Each joint of a robot arm is held by a pin that a spring drops between the teeth of a star on the motor shaft, and that a solenoid pulls back. This part carries the solenoid over the star. 1,800 are needed a year.

Datum: the pin's axis on the end shield's face (z = 0), x outward from the shaft.
- Solenoid: nose thread M12 x 1 reaching down to z = 11.5, shoulder resting at z = 16.
- Pin: its collar, 10.6 mm in diameter, rises to z = 10.7. Its 4.9 mm shank runs in 5 mm bores in the solenoid's nose and in the end shield.
- Star: its teeth sweep up to x = -3, between z = 5 and 7.5.
- End shield: two M3 threads at x = 4, y = ±9.5, usable to 3.5 mm deep.
- Room: x from -9 to 11, y within ±14.
- Load: about 80 N along y and as much outward along x at the nose, in shocks.
- Dry, inside a closed housing.

The solenoid needs a threaded roof above a turning star, so the part becomes a small bridge on two legs. I mill it from 6061: bent sheet would be too thin for the thread. The roof runs from z = 11.2 to 16. That clears the pin's collar by 0.5 mm and gives the nose its full 4.5 mm of thread.

Below the roof everything inward of x = -1.5 is cut away, so the star's tips pass at least 1.5 mm from the legs. A 12.4 mm gap between the legs lets the collar through. Each leg is 7.3 x 9.5 mm and takes one M3 screw. Its head sits in a counterbore at z = 12.5, so an M3 x 16 uses exactly the 3.5 mm of thread in the shield. At 80 N and 12 mm height the screws, 19 mm apart, see about 50 N from tipping along y. The outward push tips the bridge over the legs' outer edge, 4 mm beyond the screws, and adds 80 x 12 / 4 / 2 = 120 N to each. An M3 tightened to 1 Nm clamps with about 1.6 kN, so 170 N does not lift a leg.

The screws' 3.4 mm holes let the bridge shift by 0.2 mm, but the pin has only 0.05 mm of play all round. So the screws are tightened last, with the solenoid in place and the pin down in the shield's bore, and the pin must then still slide freely.

The model, in CadQuery:

```python
"""Brake bridge. Screwed to the end shield (z = 0) outside the star's teeth."""

import cadquery as cq

COLLAR_R = 5.3
SOLENOID_R = 7
SOLENOID_THREAD = 12
BRIDGE_ROOF = 11.2
BRIDGE_TOP = 16
BRIDGE_SEAT = 12.5
BRIDGE_SCREWS = ((4, -9.5), (4, 9.5))
CLEAR = {2.5: 2.9, 3: 3.4, 4: 4.5, 5: 5.5, 6: 6.6, 8: 9}


def slab(x0, x1, y0, y1, z0, z1):
    return cq.Workplane("XY").box(x1 - x0, y1 - y0, z1 - z0, centered=False).translate((x0, y0, z0))


inner, outer, half, leg = -SOLENOID_R - 0.5, 8, 13.5, COLLAR_R + 0.9
bridge = (
    slab(inner, outer, -half, half, 0, BRIDGE_TOP)
    .edges("|Z")
    .fillet(3)
    .cut(slab(inner, -1.5, -half, half, 0, BRIDGE_ROOF))
    .cut(slab(inner, outer, -leg, leg, 0, BRIDGE_ROOF))
    .faces(">Z")
    .workplane(origin=(0, 0, BRIDGE_TOP))
    .hole(SOLENOID_THREAD)
    .faces(">Z")
    .workplane(origin=(0, 0, BRIDGE_TOP))
    .pushPoints(BRIDGE_SCREWS)
    .cboreHole(CLEAR[3], 6, BRIDGE_TOP - BRIDGE_SEAT)
)

result = bridge
```
